- Seals a motor's encoder cover to the bracket under it, to IP65, against oil mist and water jets.
- Joint outline: a 99.3 mm square whose corners are hollowed by arcs of 40.35 mm radius, centred 89.5 mm out on the diagonals; remaining corners rounded 5.65 mm.
- The cover's wall is 2.3 mm thick along that outline.
- Four M3 screws on an 88 mm circle at 45°. Round each, a solid foot of the cover, 5.6 mm across, stands 0.8 mm proud and rests on the bracket.
- An encoder seat of 72 mm diameter occupies the middle.
- Up to about 90 °C; 20,000 a year.

The feet fix the closed gap at 0.8 mm, so the sheet's thickness alone sets the squeeze. Sheet of 1 mm gives 20%, however hard the screws are driven. NBR resists the oil, and a flat ring cut on a steel-rule die needs no mould.

The outer edge follows the joint. The band is 3.4 mm wide, and the 1.1 mm that it has over the 2.3 mm wall lies all on the inside. The holes let the gasket lie 0.1 mm off; where that takes it inward, 2.2 mm of the wall still lands on rubber.

At each screw the band swells inward to a 6 mm radius round the screw's centre. It passes inside the 5.8 mm hole with 3.1 mm of rubber, and the swelling stops 2 mm short of the encoder seat. The holes clear the feet by 0.1 mm all round, so the feet locate the gasket during assembly and never pinch it.

The model, in build123d:

```python
"""Cover gasket."""

from functools import cache
from math import cos, radians, sin, tan
from build123d import *

FRAME = 100
DRAFT = 1
BRACKET_L = 20
WAIST_R, WAIST_ARC, LOBE_EDGE = 49.5, 40, 6
GASKET_T = 1
GASKET_W = 3.4
FOOT_HOLE = 5.8
COVER_INSET = BRACKET_L * tan(radians(DRAFT))
COVER_PCD = 88
CHANNEL_R = 4.6


def polar(r, angle):
    return r * cos(radians(angle)), r * sin(radians(angle))


def level(z, facing=1):
    """A sketch plane across the axis."""
    return Plane((0, 0, z), x_dir=(1, 0, 0), z_dir=(0, 0, facing))


COVER_SCREWS = [polar(COVER_PCD / 2, 45 + 90 * k) for k in range(4)]


def lobed_outline(z, inset=0):
    """Four flats with hollow corners between them: the bracket's and the cover's section."""
    with BuildSketch(level(z)) as sketch:
        Rectangle(FRAME - 2 * inset, FRAME - 2 * inset)
        with PolarLocations(WAIST_R + WAIST_ARC, 4, 45):
            Circle(WAIST_ARC + inset, mode=Mode.SUBTRACT)
        fillet(sketch.vertices(), LOBE_EDGE - inset)
    return sketch.sketch


@cache
def make_cover_gasket():
    with BuildSketch() as window:
        add(lobed_outline(0, COVER_INSET + GASKET_W))
        with Locations(*COVER_SCREWS):
            Circle(CHANNEL_R + 1.4, mode=Mode.SUBTRACT)
    with BuildPart() as gasket:
        extrude(lobed_outline(0, COVER_INSET), GASKET_T)
        extrude(window.sketch, GASKET_T, mode=Mode.SUBTRACT)
        with Locations(*COVER_SCREWS):
            Hole(FOOT_HOLE / 2)
    return gasket.part


result = make_cover_gasket()
```
